In a UPS cabinet, five battery rows are gathered on one conductor for each pole: two a cabinet, 1,600 a year. With all five in place each row brings 11 A, with only two left up to 28 A; one outgoing lead takes the 55 A total. The conductor is screwed to two insulators with M6 threads, 155 mm apart on a vertical line. The leads are held by six bought clamps that hook over a flat bar 20 × 5 mm. Each clamp is 15 mm wide; they sit 32 to 122 mm above the lower insulator, 18 mm apart, with the outgoing lead at the top. The joints must stay sound for years in room air without attention.

The clamps call for flat bar of 20 × 5 mm, which is a stock size, so the part is sawn to length and drilled. I choose copper and tin it, because tinned joints stay low in resistance under a clamp, where bare aluminium would grow an oxide film.

The bar is 185 mm long and ends 15 mm beyond each fixing hole. Two 6.6 mm holes clear the M6 screws. Both lie outside the stretch where the clamps sit, so the current never passes a reduced section: 55 A over 100 mm² is 0.55 A/mm², and the bar stays cool.

No holes are needed for the leads. A clamp can be moved or added without drilling, and the same bar serves either pole.

CAD program (build123d, mm):

```python
"""Battery bar. z = 0 is its lower end, 15 mm below the lower insulator's axis; BATTERY_BAR_Z and INSULATOR_Z are heights in the cabinet."""

from build123d import *

BAR_W = 20
BAR_T = 5
BATTERY_BAR_Z = (925, 1110)
INSULATOR_Z = (940, 1095)
CLEAR = {3: 3.4, 4: 4.5, 5: 5.5, 6: 6.6, 8: 9, 10: 11, 12: 13.5, 16: 16.5}
RIGHT = (1, 0, 0)
BACK = (0, 1, 0)
UP = (0, 0, 1)
CUT = Mode.SUBTRACT
CENTRE = [(0, 0)]


def both(size):
    return (-size, size)


def grid(us, vs):
    return [(u, v) for v in vs for u in us]


def pattern(sketch, points):
    return Sketch([Pos(*point) * face for point in points for face in sketch.faces()])


def circles(d, points=CENTRE):
    with BuildSketch() as circle:
        Circle(d / 2)
    return pattern(circle.sketch, points)


def pad(sketch, axis, start, end, mode=Mode.ADD, draft=0):
    """With draft, in degrees, it narrows from start to end."""
    plane, way = {"x": (Plane.YZ.offset(start), RIGHT), "y": (Plane.XZ.offset(-start), BACK), "z": (Plane.XY.offset(start), UP)}[axis]
    extrude(plane * sketch, amount=abs(end - start), dir=Vector(way) * (end - start), taper=draft, mode=mode)


def pocket(sketch, axis, start, end, draft=0):
    pad(sketch, axis, start, end, CUT, draft)


def holes(d, points, axis, start, end):
    pocket(circles(d, points), axis, start, end)


def block(x, y, z, mode=Mode.ADD):
    with Locations((sum(x) / 2, sum(y) / 2, sum(z) / 2)):
        Box(abs(x[1] - x[0]), abs(y[1] - y[0]), abs(z[1] - z[0]), mode=mode)


def above(heights, datum):
    return [z - datum for z in heights]


def bus_bar(z, supports):
    block(both(BAR_W / 2), (0, BAR_T), above(z, z[0]))
    holes(CLEAR[6], grid([0], above(supports, z[0])), "y", 0, BAR_T)


with BuildPart() as bar:
    bus_bar(BATTERY_BAR_Z, INSULATOR_Z)

result = bar.part
```
